One flat seal goes between a 38 mm motor and the gearbox plate that it is screwed to. It keeps splashes out (IP54) and must not let the motor settle or tilt once its screws are tight, because a pinion with a 10.5 mm centre distance runs on the shaft. Volume: 50,000 a year.

Everything is measured from the motor's axis, with 0° to the right. The motor's pilot is 13 mm in diameter and stands 3.4 mm proud of its face; it centres the motor in a through hole in the plate, which is 2.5 mm thick there. Two M3 screws sit at 12.5 mm radius, at 60° and 240°. Two insulated leads pass through 3 mm holes at X±12.4, Y4.6.

The gasket lifts the motor off the plate, so its thickness is lost to the pilot. At 1 mm, 2.4 mm of pilot still sit in the 2.5 mm hole and centre the motor.

Soft rubber would creep under the screws and let the motor tilt, so I use hard fibre card. It seals splashes between two flat faces and barely yields.

The outline is the motor's full 38 mm, which gives the widest sealing band. The centre hole is 13.2 mm, so the pilot locates the gasket; the screw holes are 3.4 mm and the lead holes 3 mm. All edges are plain circles, which a steel-rule die cuts in one stroke.

CAD program (build123d, mm):

```python
"""Motor gasket."""

import math
from build123d import *

M3_CLEAR = 3.4
MOTOR_D = 38
MOTOR_GASKET_T = 1
PILOT_D = 13
MOUNT_R = 12.5
MOUNT_ANGLE = 60
LEAD_HOLES, LEAD_HOLE_D = [(-12.4, 4.6), (12.4, 4.6)], 3


def polar(radius, angle, centre=(0, 0)):
    return centre[0] + radius * math.cos(math.radians(angle)), centre[1] + radius * math.sin(math.radians(angle))


def opposite(radius, angle, centre=(0, 0)):
    return [polar(radius, angle, centre), polar(radius, angle + 180, centre)]


with BuildPart() as gasket:
    with BuildSketch():
        Circle(MOTOR_D / 2)
        Circle(PILOT_D / 2 + 0.1, mode=Mode.SUBTRACT)
        with Locations(*opposite(MOUNT_R, MOUNT_ANGLE)):
            Circle(M3_CLEAR / 2, mode=Mode.SUBTRACT)
        with Locations(*LEAD_HOLES):
            Circle(LEAD_HOLE_D / 2, mode=Mode.SUBTRACT)
    extrude(amount=-MOTOR_GASKET_T)

result = gasket.part
```
